A telescopic strut props a tricycle's backrest at six angles. You have the lower, inner member; the upper one is a steel channel, 31 mm square inside.

Your part swings on an M6 screw at its foot, with 31 mm between the faces beside it. That screw is the datum. The channel's upper joint stands 158 mm away at the flattest setting and 208 mm at the steepest, in equal steps. A 6 mm pin crosses the channel from side to side, 95 mm below the upper joint, and must lock each setting. On the channel's upper wall, 106 mm below that joint, a rivet's 5.8 mm tail points inward; use it to stop the strut at both ends of its travel when the pin is out. Keep 20 mm clear of the upper joint.

The strut carries up to 360 N lengthwise. Outdoors, 10,000 a year.

The channel and the foot both leave 31 mm, so a stock 30 mm square tube slides and swings with 0.5 mm on each side. S235 with a 1.5 mm wall is ample: 360 N on a 6 mm pin through two walls is 360 / (2 × 1.5 × 6) = 20 MPa.

Six cross holes of 6.2 mm, 10 mm apart, run from 63 to 113 mm above the foot hole, one for each setting. The tube goes on to 130 mm, which leaves 28 mm to the upper joint at the flattest setting. Below the foot hole it extends 13 mm.

A slot in the upper wall only takes the rivet's tail. It is 6.2 mm wide with end centres at 52 and 102 mm, so the tail comes within 0.2 mm of an end at the first and last settings.

The tube is sawn, drilled, milled for the slot and powder coated.

CAD program (FreeCAD, mm):

```python
"""Strut tube. The origin is the upper joint at the flattest setting; z runs down to the foot hole, at 158, and y points to the upper wall."""

from math import cos, radians, sin

import FreeCAD as App
import Part
from FreeCAD import Vector

BULB = 5.8
TUBE = 30
THIN_WALL = 1.5
CORNER = 3
POST_PIVOT = (618, 188)
RECLINE = 42
STRUT_AT = 150
STRUT_FOOT = (862, 202)
STRUT_END = 13
PROP_LONG = 130
PIN_AT = 95
PIN_HOLE = 6.2
ANGLE_STEP = 10
ANGLE_HOLES = 6
STRUT_STOP = 106
STRUT_TRAVEL = ANGLE_STEP * (ANGLE_HOLES - 1)

POST_WAY = Vector(0, cos(radians(RECLINE)), sin(radians(RECLINE)))
STRUT_TOP = Vector(0, *POST_PIVOT) + POST_WAY * STRUT_AT
STRUT_LINE = Vector(0, *STRUT_FOOT) - STRUT_TOP


def rounded_bar(size, corner, start, end):
    """Square bar along z, with its long edges rounded."""
    bar = Part.makeBox(size, size, end - start, Vector(-size / 2, -size / 2, start))
    long_edges = [e for e in bar.Edges if e.BoundBox.ZLength > 1]
    return bar.makeFillet(corner, long_edges)


def square_tube(size, wall, start, end, holes, hole):
    """Along z, with cross holes along x."""
    inside = size - 2 * wall
    bore = rounded_bar(inside, CORNER - wall, start, end)
    pins = [
        Part.makeCylinder(hole / 2, 2 * size, Vector(-size, 0, z), Vector(1, 0, 0))
        for z in holes
    ]
    return rounded_bar(size, CORNER, start, end).cut(bore).cut(pins)


PROP_HOLES, STOP_SLOT = [PIN_AT - k * ANGLE_STEP for k in range(ANGLE_HOLES)], BULB + 0.4

foot = STRUT_LINE.Length
tube = square_tube(TUBE, THIN_WALL, foot - PROP_LONG, foot + STRUT_END, [foot, *PROP_HOLES], PIN_HOLE)

r = STOP_SLOT / 2
low, high = STRUT_STOP - STRUT_TRAVEL, STRUT_STOP
outline = Part.Wire([
    Part.LineSegment(Vector(r, 0, low), Vector(r, 0, high)).toShape(),
    Part.Arc(Vector(r, 0, high), Vector(0, 0, high + r), Vector(-r, 0, high)).toShape(),
    Part.LineSegment(Vector(-r, 0, high), Vector(-r, 0, low)).toShape(),
    Part.Arc(Vector(-r, 0, low), Vector(0, 0, low - r), Vector(r, 0, low)).toShape(),
])
slot = Part.Face(outline).extrude(Vector(0, TUBE, 0))

result = tube.cut(slot)
Part.show(result)
```
